A polished stainless tube of 28 mm diameter stands still in the middle of a robot's forearm, while the forearm turns round it by ±155° at up to 384°/s. A lip seal at the front keeps dust out, but the tube is fixed only at its far end, about 250 mm away, and may wander. I need a part that keeps it centred in the seal.

The forearm has a 40 mm bore, 12 mm deep from its front face, which ends on a shoulder with a 32 mm hole. The 28 × 40 × 7 mm seal takes the front 7 mm of that bore. Your part goes in first, behind it. Side load is only the weight of a few hoses. No regular greasing is possible there. Quantity is 400 a year.

This is a slow, lightly loaded plain bearing. At 384°/s the tube's surface slides at 0.09 m/s. Acetal runs dry against polished steel at that speed, and it will not score the surface that the seal's lip needs.

The guide is a plain ring turned from tube. It is 5 mm long and fills the space between the shoulder and the seal, so it cannot move along the axis. The outside is 40.1 mm, a press of 0.1 mm in the 40 mm bore, so it turns with the forearm.

The bore is turned to 28.2 mm. The press fit closes it by about 0.1 mm, which leaves about 0.1 mm of running play on the tube. That is close enough to centre the seal's lip. Small chamfers on the corners help the ring into its bore and the tube through the ring.

CAD program (OpenSCAD, mm):

```openscad
// Liner guide.

$fn = 96;

LEAD_IN = 0.5;
LINER_SEAL = [28, 40, 7];
LINER_GUIDE_W = 5;

// Half the section of a ring, (radius, z), with a chamfer on each corner.
module outline_of(outside, inside, wide, edge) {
    r_out = outside / 2;
    r_in = inside / 2;
    polygon([
        [r_in + edge, 0],
        [r_out - edge, 0],
        [r_out, edge],
        [r_out, wide - edge],
        [r_out - edge, wide],
        [r_in + edge, wide],
        [r_in, wide - edge],
        [r_in, edge]
    ]);
}

// keeps the liner centred in its seal
module liner_guide() {
    rotate_extrude()
        outline_of(LINER_SEAL[1] + 0.1, LINER_SEAL[0] + 0.2, LINER_GUIDE_W, LEAD_IN);
}

liner_guide();
```
